- Job: lid over a chromatography column kept at 40 °C in a trough below an instrument's deck. Users lift it off by hand, without tools.
- Datum: the case's rear near corner, x forward, y across. The deck's top is level zero.
- Opening in the deck: x 135–470, y 341–411.
- Free flat deck round it: x 125–485, y 325–422.
- A foam plug of 334 × 69 mm will be glued under the lid. It locates the lid in the opening and should reach down to the deck's underside, 1.5 mm below zero. At least 9 mm of foam is wanted.
- Two 1.6 mm capillaries leave the trough over the near edge of the opening, at x 291 and 444, and must not be pinched. The plug's near edge has a notch for each, 10 mm wide and 10 mm deep.
- Splashes of solvent and a resting hand are the only loads.
- Yearly need: 400.

Nothing but its own weight and the foam plug holds this lid, so it must sit flat and shed splashes. It is a shallow pan of 1 mm DC01 steel, laser-cut, with four rims bent down and the corners welded. Powder coat covers the welds.

At 348 × 90 mm it overlaps the opening by 10 mm at the sides, 8 mm at the rear and 5 mm at the front, and stays on the flat of the deck. The height is 9 mm. Less the 1 mm sheet, and with the deck's 1.5 mm added, that leaves 9.5 mm for the foam.

The near rim has two notches, 5 mm wide and 5 mm high with round tops, at x 291 and 444. A capillary of 1.6 mm passes freely, and the lid can be lifted without undoing it.

CAD program (CadQuery, mm):

```python
"""Oven cover, drawn in its place: x and y as in the brief, but z counts from 121 mm below the deck's top."""

import cadquery as cq

DECK = 121
THIN = 1
SEAM_GAP, CORNER_GAP = 0.3, 0.2
OVEN_X, OVEN_Y, OVEN_TOP, OVEN_NOTCHES = (127, 475), (331, 421), 130, (291, 444)

(x0, x1), (y0, y1) = OVEN_X, OVEN_Y
length, width, height = x1 - x0, y1 - y0, OVEN_TOP - DECK
relief, ear = 2 * THIN + SEAM_GAP, THIN + CORNER_GAP
base = cq.Workplane("XY", origin=((x0 + x1) / 2, (y0 + y1) / 2, DECK))


def block(axis, long, wide, high, r):
    """A block standing on the rim's level, its two top edges along the axis rounded."""
    return (
        base.box(long, wide, high, centered=(True, True, False))
        .edges(f"|{axis} and >Z")
        .fillet(r)
    )


# Four walls bent from a floor
along_x = block("X", length - 2 * relief, width, height, 2 * THIN).cut(
    block("X", length - 2 * relief, width - 2 * THIN, height - THIN, THIN)
)
along_y = block("Y", length, width - 2 * relief, height, 2 * THIN).cut(
    block("Y", length - 2 * THIN, width - 2 * relief, height - THIN, THIN)
)

# Below the bends the walls reach further, to meet at the corners, which are welded
front_back = (
    base.pushPoints([(0, -(width - THIN) / 2), (0, (width - THIN) / 2)])
    .rect(length - 2 * ear, THIN)
    .extrude(height - relief)
)
sides = (
    base.pushPoints([(-(length - THIN) / 2, 0), ((length - THIN) / 2, 0)])
    .rect(THIN, width - 2 * ear)
    .extrude(height - relief)
)

notches = (
    cq.Workplane("XZ", origin=(0, y0, DECK))
    .pushPoints([(x, 0) for x in OVEN_NOTCHES])
    .slot2D(10, 5, 90)
    .extrude(-THIN)
)

result = along_x.union(along_y).union(front_back).union(sides).cut(notches)
```
